- 2,000 a year are needed for a small gripper, in which each piston swings one jaw.
- It slides in a greased, anodised 8 mm bore. Datum: the ledge on which its inner face rests, a ring with a 6.6 mm hole.
- An air inlet's edge reaches 0.6 mm outward from the ledge; the seal's lips must stay clear of it.
- The bore is unbroken for 6.1 mm from the ledge. Travel is 3.5 mm, at most 3.8 mm, and the seal's lips, its inner 0.9 mm, must stay in the unbroken part.
- Seal: NBR lip seal, 8 × 5.5 × 1.5 mm, for a groove 5.5 mm in diameter and 1.7 mm wide.
- The jaw's steel heel, 0.8 mm in radius, bears on the outer end 5.8 mm from the ledge, 0.4 to 1.0 mm off the axis. Between the heel and the jaw's pivot, the tail tilts 15° toward the piston as it moves out.
- Air pressure up to 8 bar, so 40 N.

Brass turns cleanly and slides well in a greased, anodised bore. Every surface is round about one axis, so the piston comes off the lathe in one chucking.

The diameter is 7.94 mm, for about 0.045 mm of play once the bore is anodised, and the length 5.8 mm. The groove has a narrow window. It starts 0.8 mm from the inner face, which puts the lips at 1.0 mm, 0.4 mm clear of the air inlet. The lips end at 1.9 mm, so after 3.8 mm of travel they reach 5.7 mm, still inside the 6.1 mm of whole bore.

The outer end has a 4 mm flat for the heel, wide enough for contact up to 1 mm off the axis. Round it the crown falls away at 20°. With a full flat face, the tilting tail would strike the rim before the jaw had closed. A 0.3 mm chamfer eases the inner edge into the bore.

The model, in CadQuery:

```python
"""Piston."""

from math import radians, tan
import cadquery as cq

BORE_D = 8
PISTON_D, PISTON_L = BORE_D - 0.06, 5.8
LAND_L, PISTON_CHAMFER = 0.8, 0.3
CROWN_D, CROWN_ANGLE = 4, 20  # the crown falls away to clear the tilting tail
GROOVE_D, GROOVE_W = 5.5, 1.7  # the seal maker's groove
CROWN_H = (PISTON_D - CROWN_D) / 2 * tan(radians(CROWN_ANGLE))

r = PISTON_D / 2
result = (
    cq.Workplane("XZ")
    .polyline([
        (0, 0), (r - PISTON_CHAMFER, 0), (r, PISTON_CHAMFER),
        (r, LAND_L), (GROOVE_D / 2, LAND_L), (GROOVE_D / 2, LAND_L + GROOVE_W), (r, LAND_L + GROOVE_W),
        (r, PISTON_L - CROWN_H), (CROWN_D / 2, PISTON_L), (0, PISTON_L),
    ])
    .close()
    .revolve(360, (0, 0, 0), (0, 1, 0))
)
```
